The team's name should be readable on the front of its door lifter, a small table on legs. One sign is needed a year, for a single contest indoors.

Heights are from the platform that the table stands on, and lengths from the axis of the arm's shaft, at the left end.
- The two front legs offer flat faces in one plane, each 22 mm wide: from −7 to 15 mm and from 227 to 249 mm.
- The table top's underside is 77.5 mm up. A car drives above it, so nothing may stick up past it.
- The shaft ends 0.5 mm behind the plane of the leg faces and turns.
- It bears no load, but the table is jolted whenever the arm lands, so it should weigh next to nothing.
- Lettering is painted on afterwards.

With no load to bear, the sign can be 1 mm white card. It takes paint, weighs a few grams and is glued straight onto the two legs without screws or brackets.

It runs from about −2 to 260 mm, so it covers some 17 mm of the left leg and the whole width of the right one, enough for glue at both ends. Lying flat on the leg faces, it stays 0.5 mm clear of the turning shaft.

Its top stays just below the table top's underside, and its lower edge hangs about 18 mm above the platform. That leaves a band about 35 to 50 mm high for the lettering.

The outline is a closed wavy curve, chosen for looks. Laser cutting makes that as easy as a rectangle, and it needs no tool for a single piece.

The part in CadQuery (millimetres):

```python
"""Banner. Drawn flat: x runs from the shaft's axis, and y is the height above the floor, which lies 254 mm below the platform."""

import cadquery as cq

BANNER_T = 1
BANNER_TOP = [(-1, 287), (1, 311), (11, 325), (34, 329), (64, 322), (86, 324), (114, 329), (135, 323), (147, 317), (161, 325), (185, 329), (208, 324), (227, 317), (245, 319), (256, 306)]  # x, y
BANNER_LOW = [(257, 280), (244, 273), (215, 274), (181, 281), (147, 282), (120, 280), (99, 286), (79, 281), (55, 273), (28, 279), (15, 273)]

banner = (
    cq.Workplane("XY")
    .spline(BANNER_TOP + BANNER_LOW, periodic=True, makeWire=True)
    .extrude(BANNER_T)
)

result = banner
```
